Design the soft face that presses six steel strings onto a fretboard of 406 mm radius, up to 50 mm wide. It belongs to a clamp-on guitar capo and normally carries about 40 N, at worst 70 N.

It sits on a flat painted metal bar 12.5 mm wide. Measure from the middle of the seat, with x toward the bar's tip. A lip 0.7 mm high rises at x = 27.5, and the other way the bar is clear to x = -28. The bar has a pocket to locate the pad: 6.4 mm wide at the mouth, 2.2 mm deep, sides closing 5° each, from x = -24.6 to 24.6 at the mouth. Its tip end slopes 54° from upright and its other end 11°.

The pad must stay put when strings drag along it, must not buzz, and must stand sweat. We need 100,000 a year.

Strings of different thickness need a face that gives, so the pad is EPDM rubber of 50 Shore A, compression-moulded and glued in.

It is 55 mm long, which covers a 50 mm fretboard and brings its end against the lip, and 10.5 mm wide, inside the bar's edges. The working face is hollowed to 406 mm. The rubber above the bar is 1.6 mm thick in the middle and about 2.5 mm at the ends, so the outer strings are pressed as well as the middle ones. The sides slope 20°, which also frees it from the mould.

Underneath, a tongue 6 mm wide and 2 mm deep follows the pocket's tapers and sloping end with 0.2 mm all round for glue. It takes the strings' drag in shape as well as in glue. Beside the tongue the rubber is thin, and so gives less there.

CAD program (CadQuery, mm):

```python
"""String pad."""

import math

import cadquery as cq

WIDTH = 12.5
CORE_DRAFT = 5
INSIDE_R = 0.8
PAD_LENGTH = 55
PAD_WIDTH = 10.5
PAD_HIGH = 1.6
PAD_TAPER = 20
FRETBOARD_R = 406  # 16 inch fretboard
STRING_TONGUE = [(-24.5, 0.5), (-24, -2), (21.5, -2), (25, 0.5)]
TONGUE_CORNER_R = 1
TONGUE_WIDTH = 6

# A key along X that narrows downward by the draft, TONGUE_WIDTH wide at z = 0
z = 3
spread = z * math.tan(math.radians(CORE_DRAFT))
low = TONGUE_WIDTH / 2 - spread
high = TONGUE_WIDTH / 2 + spread
drafted_sides = (
    cq.Workplane("YZ")
    .polyline([(-low, -z), (low, -z), (high, z), (-high, z)])
    .close()
    .extrude(PAD_LENGTH / 2, both=True)
)
tongue = (
    cq.Workplane("XZ")
    .polyline(STRING_TONGUE)
    .close()
    .extrude(TONGUE_WIDTH, both=True)
    .edges("|Y and <Z")
    .fillet(TONGUE_CORNER_R)
    .intersect(drafted_sides)
    .edges("not |Y")
    .filter(lambda e: e.Center().z < -0.2)
    .fillet(INSIDE_R)
)

fretboard = (
    cq.Workplane("XZ", origin=(0, 0, PAD_HIGH + FRETBOARD_R))
    .circle(FRETBOARD_R)
    .extrude(WIDTH / 2, both=True)
)

pad = (
    cq.Workplane("XY")
    .rect(PAD_LENGTH, PAD_WIDTH)
    .extrude(2 * PAD_HIGH, taper=PAD_TAPER)
    .cut(fretboard)
    .union(tongue)
)

result = pad
```
